This corner post of a children's bunk bed joins the head end to the rear side. Heights are from the floor; all neighbours are centred on the post's faces.

- Towards the foot: side rails at 59.5 and 942.5, each with a 10 mm dowel at that height and M6 x 100 bolts 32 above and below. Guards at 1,095 and 1,229, with a dowel 16 below and a 7 x 80 screw 16 above.
- Towards the front: a headboard with 8 mm dowels at 128 and 320 and screws at 64 and 384. An end rail with 10 mm dowels at 901.5 and 981.5 and a screw at 925.5. Guards at the same two heights, dowel 16 above, screw 16 below. These screws are 7 x 100.
- Dowels project 14 (10 mm) or 10 (8 mm).
- The guards' tops reach 1,261.5; nothing may pass 1,400.
- Loads: 1,200 N from each deck, 500 N outward on a top guard.
- 2,000 a year.

Two rows of joints meet in one stick, so the holes decide the layout. I take planed pine, 40 x 65 and 1,265 long, just above the guards.

The 40 mm way lets a 100 mm bolt reach 60 into the side rail. The 65 mm way leaves 35 of the 7 x 100 screws in the end rail. The post is weakest across its 40 mm: 500 N pushed 255 above the upper bolt gives 127 N·m. With a 10 mm strip taken out for holes, 55 x 40²/6 = 14,667 mm³, so 8.7 MPa. Graded pine bears about 24.

Bolts and screws pass through 7.5 mm holes. No two of these cross; the closest, at 910.5 and 925.5, leave 7.5 mm of wood. Dowel holes are blind and 1 mm deeper than the dowels, so the joints close; the long guards' and the lower side rail's end only 1.25 mm from a crossing screw hole. Every hole is filled by a fixing. I drill no spare ones beside the lower bunk: an open 7.5 mm hole, 40 deep, lies in the 7 to 12 mm that can trap a child's finger.

The post is cut to length, drilled from its two inner faces and lacquered. The long edges are rounded to 2 mm for hands.

CAD program (CadQuery, mm):

```python
"""Rear head post."""

import cadquery as cq

POST_T, POST_W, POST_H = 40, 65, 1265
EASE = 2
SIDE_H = 113
END_H = 111
DECK_Z = (3, 886)                       # undersides of the side rails
GUARD_Z = (1095, 1229)                  # middles of the guards
BORE_PITCH = 32                         # from a dowel to its screw
END_DOWELS = (-40, 40)                  # far apart, to keep the end rail from twisting
HEAD_SCREW_Z = (64, 384)
HEAD_DOWEL_Z = (128, 320)
CLEAR_7 = 7.5
RAIL_DOWEL = 10
IN_POST = 14
SHEET_DOWEL = 8
IN_FACE = 10
DOWEL_ROOM = 1
BOTH = (-1, 1)
SIDE_Z, END_Z = [z + SIDE_H / 2 for z in DECK_Z], DECK_Z[1] + END_H / 2
BOLT_Z = [z + s * BORE_PITCH for z in SIDE_Z for s in BOTH]
HALF = BORE_PITCH / 2


def drill(d, face, heights, depth=2 * POST_W):
    """Holes into the middle of this face; through if there is no depth."""
    return (
        cq.Workplane(face)
        .pushPoints([(0, z) for z in heights])
        .circle(d / 2)
        .extrude(-depth)
    )


def planed(x, y, z):
    """A pine board with its four long edges eased."""
    return cq.Workplane("XY").box(x, y, z, centered=(True, True, False)).edges("|Z").fillet(EASE)


side = cq.Plane.named("YZ", origin=(POST_T / 2, 0, 0))
end = cq.Plane.named("XZ", origin=(0, -POST_W / 2, 0))

part = planed(POST_T, POST_W, POST_H)
for face, up in ((side, HALF), (end, -HALF)):
    part = part.cut(drill(CLEAR_7, face, [z + up for z in GUARD_Z]))
    part = part.cut(drill(RAIL_DOWEL, face, [z - up for z in GUARD_Z], IN_POST + DOWEL_ROOM))

result = (
    part
    .cut(drill(CLEAR_7, side, BOLT_Z))
    .cut(drill(RAIL_DOWEL, side, SIDE_Z, IN_POST + DOWEL_ROOM))
    .cut(drill(CLEAR_7, end, [*HEAD_SCREW_Z, END_Z - HALF]))
    .cut(drill(RAIL_DOWEL, end, [END_Z + up for up in END_DOWELS], IN_POST + DOWEL_ROOM))
    .cut(drill(SHEET_DOWEL, end, HEAD_DOWEL_Z, IN_FACE + DOWEL_ROOM))
)
```
